A working platform has a 4.76 mm steel deck plate that needs support between its main beams. Three of these parts run under it from front to back, 500 mm apart. Distances count from the back of the channel bearer at the inner edge.

- Inner end: under the bearer's lower flange, which is 44.5 mm wide. An M12 bolt passes through it 25 mm from the datum.
- Deck: its underside is level with that flange's underside, and it begins 48 mm from the datum.
- Outer end: an edge angle under the deck, whose upright leg is 50.8 mm deep and has its back 882 mm from the datum.
- Load: 200 kg of crew and tools, standing anywhere.
- Outdoors, -25 to +40 °C.
- 600 a year.

Bearer flange and deck share one underside, so a straight piece with a flat top can serve both. A 50.8 x 50.8 x 4.76 mm angle does this as sawn, with one drilled hole.

- **Strength.** With the whole crew over the middle of one joist, and the deck counted only for keeping the angle from bending sideways, the moment is 1,962 N x 857 mm / 4 = 420 N m. Over 3,118 mm³ that is 135 MPa, against 235 MPa yield for S235.
- **Flat leg up.** It gives the deck a seat to be welded to, and room for the bolt. The hole lies 28 mm from the heel, so a 26 mm bolt flange clears the upright leg.
- **Upright leg.** It is as deep as the edge angle, so the outer end can be welded to that over its full height.
- **Hole, 13.5 mm.** Its 1.5 mm of play lets the welded deck find the bearer's holes.

The part in CadQuery (millimetres):

```python
"""Joist. It lies along z, which counts from the middle of the poles: the bearer's back is at z = BEARER_X. x points down from the underside of flange and deck."""

import cadquery as cq

IN = 25.4
PL5 = 4.76
METRIC = {
    5: (8, 3.5, 4.7, 5.3, 10, 1, 5.5),
    6: (10, 4, 5.2, 6.4, 12, 1.6, 6.6),
    8: (13, 5.3, 6.8, 8.4, 16, 1.6, 9),
    10: (16, 6.4, 8.4, 10.5, 20, 2, 11),
    12: (18, 7.5, 10.8, 13, 24, 2.5, 13.5),
    16: (24, 10, 14.8, 17, 30, 3, 17),
}
CLEAR = {d: row[6] for d, row in METRIC.items()}
GROUND = 2000  # ground level: so much of each pole is buried
POLE_L = 9000
POLE_HEAD = 165
POLE_FOOT = 280
POLE_TAPER = (POLE_FOOT - POLE_HEAD) / 2 / (GROUND + POLE_L)


def face(z):
    """Half a pole's width, front to back, at height z above its foot; the bearer's back lies against the poles."""
    return POLE_HEAD / 2 + (GROUND + POLE_L - z) * POLE_TAPER


ARM_LEG = 2 * IN
ARM_GAUGE = 28
DECK_Z = GROUND + 3370
DECK_X1 = 1045
BEARER_GAUGE = 25
BEARER_X = face(DECK_Z)
BEARER_BOLT_X = BEARER_X + BEARER_GAUGE
STRINGER_X = DECK_X1 - ARM_LEG


def angle(leg, wall):
    """Angle section, its heel on the origin."""
    return cq.Sketch().polygon(
        [(0, 0), (leg, 0), (leg, wall), (wall, wall), (wall, leg), (0, leg), (0, 0)]
    )


bolt_hole = (
    cq.Workplane("YZ")
    .moveTo(ARM_GAUGE, BEARER_BOLT_X)
    .circle(CLEAR[12] / 2)
    .extrude(PL5)
)

result = (
    cq.Workplane("XY", origin=(0, 0, BEARER_X))
    .placeSketch(angle(ARM_LEG, PL5))
    .extrude(STRINGER_X - BEARER_X)
    .cut(bolt_hole)
)
```
